Three identical idle links guide the fork of a small desk robot, as parts of two parallelograms, one on each side; that makes 30,000 a year. Each joins two pivots 50 mm apart and holds a flanged ball bearing at either end, 8 mm in outside diameter with a 9.2 mm flange. It swings from 36° below level to 44° above. Another link runs parallel to it, 16 mm above or below at the pivots. For the lower position, note a fixed plate's edge 11 mm ahead of the rear pivot and 10 mm below it. The link carries only pull or push, up to 22 N when the fork jams.

One shape has to serve above and below, and the lower place is the tight one. There a straight link 5.5 mm wide would run into the plate's edge at the bottom of the swing. A knee, about 14 mm from the rear pivot and nearly 4 mm high, carries it over. Because parallel links share the knee, they nest, and touch only at the top of the swing.

With 30,000 a year I blank them from 1.5 mm 5052-H32. Both eyes are then reamed to 8.03 mm in one jig, since the spacing of the bearings keeps the fork level. The bearings are bonded in. The eyes are 10.6 mm across, so they back the whole flange and leave 1.3 mm of wall.

The knee puts the load off centre. At the 3 mm hole ahead of it the stress is 22 × 3.3 / 6.3 + 22 / 3.75 = 17 N/mm², which is harmless.

CAD program (FreeCAD, mm):

```python
"""Plain link."""

from math import atan2, degrees, hypot, tan

import FreeCAD as App
import Part
from FreeCAD import Vector

BEARING_D = 8
BEARING_BOND = 0.03
T = 1.5
LINK_L, LINK_W, LINK_EYE_R, LINK_KNEE, LINK_HOLE, LINK_HOLE_PITCH = 50, 5.5, 5.3, (13.5, 4), 3, 10
KNEE_ANGLE = degrees(atan2(LINK_KNEE[1], LINK_KNEE[0]))
Z = Vector(0, 0, 1)


def link_shank():
    """Knee, shank and front eye that all four links share; the rear pivot is the origin and the front one lies on -x."""
    rear, knee, eye = Vector(0, 0, 0), Vector(-LINK_KNEE[0], LINK_KNEE[1], 0), Vector(-LINK_L, 0, 0)
    radius = 3 * LINK_W
    to_rear, to_eye = (rear - knee).normalize(), (eye - knee).normalize()

    # Centre of the knee's bend, and the directions from it to the bend's ends and middle
    tangent = radius / tan(to_rear.getAngle(to_eye) / 2)
    centre = knee + (to_rear + to_eye).normalize() * hypot(radius, tangent)
    n_rear = (knee + to_rear * tangent - centre).normalize()
    n_knee = (knee - centre).normalize()
    n_eye = (knee + to_eye * tangent - centre).normalize()

    def side(offset):
        r = radius + offset
        return [rear + n_rear * offset, centre + n_rear * r, centre + n_knee * r, centre + n_eye * r, eye + n_eye * offset]

    a, b = side(LINK_W / 2), side(-LINK_W / 2)
    outline = Part.Wire([
        Part.LineSegment(a[0], a[1]).toShape(),
        Part.Arc(a[1], a[2], a[3]).toShape(),
        Part.LineSegment(a[3], a[4]).toShape(),
        Part.LineSegment(a[4], b[4]).toShape(),
        Part.LineSegment(b[4], b[3]).toShape(),
        Part.Arc(b[3], b[2], b[1]).toShape(),
        Part.LineSegment(b[1], b[0]).toShape(),
        Part.LineSegment(b[0], a[0]).toShape(),
    ])
    shank = Part.Face(outline).extrude(Z * T)
    shank = shank.fuse(Part.makeCylinder(LINK_EYE_R, T, eye))
    return shank, [eye + (knee - eye).normalize() * (LINK_HOLE_PITCH * k) for k in (1, 2, 3)]


shank, holes = link_shank()

# Rear eye, turned so that its seam falls inside the shank
rear_eye = Part.makeCylinder(LINK_EYE_R, T)
rear_eye.rotate(Vector(0, 0, 0), Z, 180)
link = shank.fuse(rear_eye).removeSplitter()

# Corners where the shank meets the eyes
corners = []
for e in link.Edges:
    c = e.CenterOfMass
    if (e.BoundBox.ZLength > T / 2
            and LINK_EYE_R + 0.01 > min(hypot(c.x, c.y), hypot(c.x + LINK_L, c.y))
            and -LINK_L < c.x < 0):
        corners.append(e)
link = link.makeFillet(1.5, corners)

holes.append(App.Rotation(Z, -KNEE_ANGLE).multVec(Vector(-LINK_HOLE_PITCH, 0, 0)))
cutters = [Part.makeCylinder(LINK_HOLE / 2, T, p) for p in holes]
cutters += [Part.makeCylinder((BEARING_D + BEARING_BOND) / 2, T, Vector(x, 0, 0)) for x in (0, -LINK_L)]
link = link.cut(cutters)

result = link
Part.show(result)
```
